A mower's cutting deck slides up and down on two vertical 20 mm posts. Each post runs through a bush, and your part holds that bush on the frame.

Measure from the frame rail's inner face and its mid-height. The rail is steel and 40 mm high. The post's axis is 18 mm from the face. The bronze bush is pressed in from above: 25.05 mm outside, 8 mm long, under a 30 mm flange. The post's foot rises to 39 mm below mid-height when the deck is up.

The deck may hang 15 mm lower on one side, over 480 mm between posts, and the post must not jam then. Side load at the bush is 630 N when the deck meets a stump. The part sees rain and grass. 600 pieces a year.

With the post 18 mm from the rail, a round sleeve of 36 mm diameter just touches the face and can be welded along both sides. S235 bar welds well and turns easily.

The bore is 25 mm, 0.05 mm under the bush, which holds it by a press fit. Welding pulls the bore out of round, so it is drilled small and reamed afterwards.

I let the bore run straight through at one size. Below the bush the post then has 2.5 mm of room all round. A deck hanging 15 mm low over 480 mm tilts the post by 1.8°, or about 1.7 mm at the sleeve's lower end, so it stays free.

The length is 56 mm, 8 mm beyond the rail above and below. That keeps the bush above the rail and leaves 11 mm to the post's foot at its highest. Both ends have 0.5 mm chamfers, so either can be the top.

The part in FreeCAD (millimetres):

```python
"""Guide sleeve. Z runs up the post's axis, 18 mm from the rail's face; z = 0 is the lower end, 28 mm below the rail's mid-height."""

import FreeCAD as App
import Part
from FreeCAD import Vector

LEAD_IN = 0.5
SLEEVE_D, SLEEVE_BORE, SLEEVE_L = 36, 25, 56


def disc(d, low, high):
    return Part.makeCylinder(d / 2, high - low, Vector(0, 0, low))


def make_guide_sleeve():
    sleeve = disc(SLEEVE_D, 0, SLEEVE_L).cut(disc(SLEEVE_BORE, 0, SLEEVE_L))
    circles = [e for e in sleeve.Edges if isinstance(e.Curve, Part.Circle)]
    return sleeve.makeChamfer(LEAD_IN, circles)


result = make_guide_sleeve()
Part.show(result)
```
